Close the long side of a shuttle's body, 830 mm long, between a floor plate and a roof sheet 280.5 mm apart. One design must serve both sides, 200 pieces a year. Heights count from the floor and lengths from the middle. The end faces lean in at the top, by 37 mm over the last 46. Each upright corner holds a lamp, 28 mm long from 156 to 230 mm up, with an 8 mm tail down to 112. A bonded control panel covers at least -405 to -8 mm at heights of 32 to 134, with switches that reach inside. A radio window covers at least 132 to 392 mm at 42 to 70, with a 100 x 12 mm antenna on its back. The cover must come off for service.

This is a 1.5 mm sheet of 5052-H32 with a 22 mm lip folded inward along top and bottom. The lips stiffen the long edges and take the screws: four M4 clinch nuts in each, reached from the roof and from below, so the face stays clean.

The blank's ends follow the neighbours, with a step for each lamp and its tail, and corners cut to the lean of the end faces.

Two openings sit behind the bonded parts and are smaller than them, which leaves a rim for tape or glue. The control panel's is 361 x 88 mm, open enough for any layout of switches, so the same cover serves both sides. The radio's is 240 x 16 mm, since metal would screen the antenna.

Laser and press brake need no special tool. Edges are brushed to a 0.3 mm break before folding and coating.

The part in FreeCAD (millimetres):

```python
"""Side cover. Its outer face lies on z = 0, its lips below; x runs along the body, y up from the floor."""

import FreeCAD as App
import Part
from FreeCAD import Vector

Z_SHELF = 1000  # top of the shelf, over the foot of its posts
Z_BELLY = Z_SHELF + 308
Z_ROOF = Z_SHELF + 592
CLINCH_HOLE = {3: 4.2, 4: 5.4, 5: 6.4, 6: 8.7}
EDGE_BREAK = 0.3  # on the open cut edges of sheet too large to tumble
BODY_L = 830
BEVEL_Y = 37
BEVEL_Z = 46
SKIN, BELLY_T, LIP = 1.5, 2, 22
Z_FLOOR = Z_BELLY + BELLY_T
COVER_H = Z_ROOF - SKIN - Z_FLOOR
LIP_SCREW = 13  # from a cover's face
SIDE_SCREWS_Y = (-330, -110, 110, 330)
LAMP_Y = 28
LAMP_Z0 = 156
LAMP_Z1 = 230
TAIL = 8
TAIL_Z = 112
PANEL = [(-405, 32), (44, 32), (-8, 134), (-405, 134)]
STRIP = [(132, 42), (392, 42), (392, 70), (118, 70)]
BACK = Vector(0, 1, 0)


def both_sides(points):
    """An outline from its right half, given from the bottom up."""
    return [*points, *[(-u, v) for u, v in points[::-1]]]


def outline(points):
    points = [Vector(*p) for p in points]
    return Part.Face(Part.makePolygon(points + points[:1]))


def rounded(length, width, r, centre):
    """A cutter through the sheet, with rounded corners."""
    u, v = centre
    box = Part.makeBox(length, width, t, Vector(u - length / 2, v - width / 2, -t))
    return box.makeFillet(r, [e for e in box.Edges if e.BoundBox.ZLength > t / 2])


def flange(y, reach, way):
    """Folds a flange down from the sheet's edge at y, from -reach to reach; the inside radius is t.
    way: 1 if the edge faces up the body, -1 if it faces down."""
    section = outline([(-reach, y, -t), (reach, y, -t), (reach, y, 0), (-reach, y, 0)])
    bend = section.revolve(Vector(0, y, -fold), Vector(-way, 0, 0), 90)
    face, end = y + way * fold, reach - LIP + fold
    lip = outline([(-reach, face, -fold), (reach, face, -fold), (end, face, -LIP), (-end, face, -LIP)])
    return [bend, lip.extrude(Vector(0, -way * t, 0))]


def lamp_notch(edge, reach):
    """The step that a lamp takes out of a cover's upright edge, from the bottom up."""
    return [(edge, TAIL_Z), (reach[0], TAIL_Z), (reach[0], LAMP_Z0), (reach[1], LAMP_Z0), (reach[1], LAMP_Z1), (edge, LAMP_Z1)]


def panel_opening():
    (u0, v0), (u1, v1) = PANEL[0], PANEL[2]
    return rounded(u1 - u0 - 36, v1 - v0 - 14, 6, ((u0 + u1) / 2 + 6, (v0 + v1) / 2))


def is_rim(edge):
    """True for the rims of the outline and openings, but not for round holes, bend lines and the steps in line with a bend."""
    c = edge.CenterOfMass
    if len(edge.Vertexes) < 2 or abs(edge.Length - t) < 0.01:
        return False
    return min(abs(c.y - fold), abs(c.y - top), abs(c.z + fold)) > 0.01


broken = EDGE_BREAK

t, half, fold = SKIN, BODY_L / 2, 2 * SKIN
top, foot, crown = COVER_H - fold, half - 4, half - BEVEL_Y - 6
shoulder = half - BEVEL_Y * (1 - fold / BEVEL_Z)

points = both_sides([(half, fold), *lamp_notch(half, (half - TAIL, half - LAMP_Y)), (half, COVER_H - BEVEL_Z), (shoulder, top)])
sheet = outline([(u, v, -t) for u, v in points]).extrude(Vector(0, 0, t))
cover = sheet.multiFuse(flange(fold, foot, -1) + flange(top, crown, 1)).removeSplitter()

# each screw line runs through both lips
cutters = [Part.makeCylinder(CLINCH_HOLE[4] / 2, COVER_H, Vector(x, 0, -LIP_SCREW), BACK) for x in SIDE_SCREWS_Y]
cutters.append(panel_opening())
(u0, v0), (u1, v1) = STRIP[0], STRIP[2]
cutters.append(rounded(u1 - u0 - 20, v1 - v0 - 12, 4, ((u0 + u1) / 2, (v0 + v1) / 2)))
cover = cover.cut(cutters)

# Chamfers both rims of the sheet's outline and openings; round holes stay square under their screws and clinch nuts.
cover = cover.makeChamfer(broken, [e for e in cover.Edges if is_rim(e)])

# The steps in line with the top bend take a straight cut that stops at the bend; those at the foot are too short.
breaks = []
for x in (crown, -shoulder):
    for z, inner in ((0, -broken), (-t, -t + broken)):
        corner = outline([(x, top, z), (x, top - broken, z), (x, top, inner)])
        breaks.append(corner.extrude(Vector(shoulder - crown, 0, 0)))
cover = cover.cut(breaks)

result = cover
Part.show(result)
```
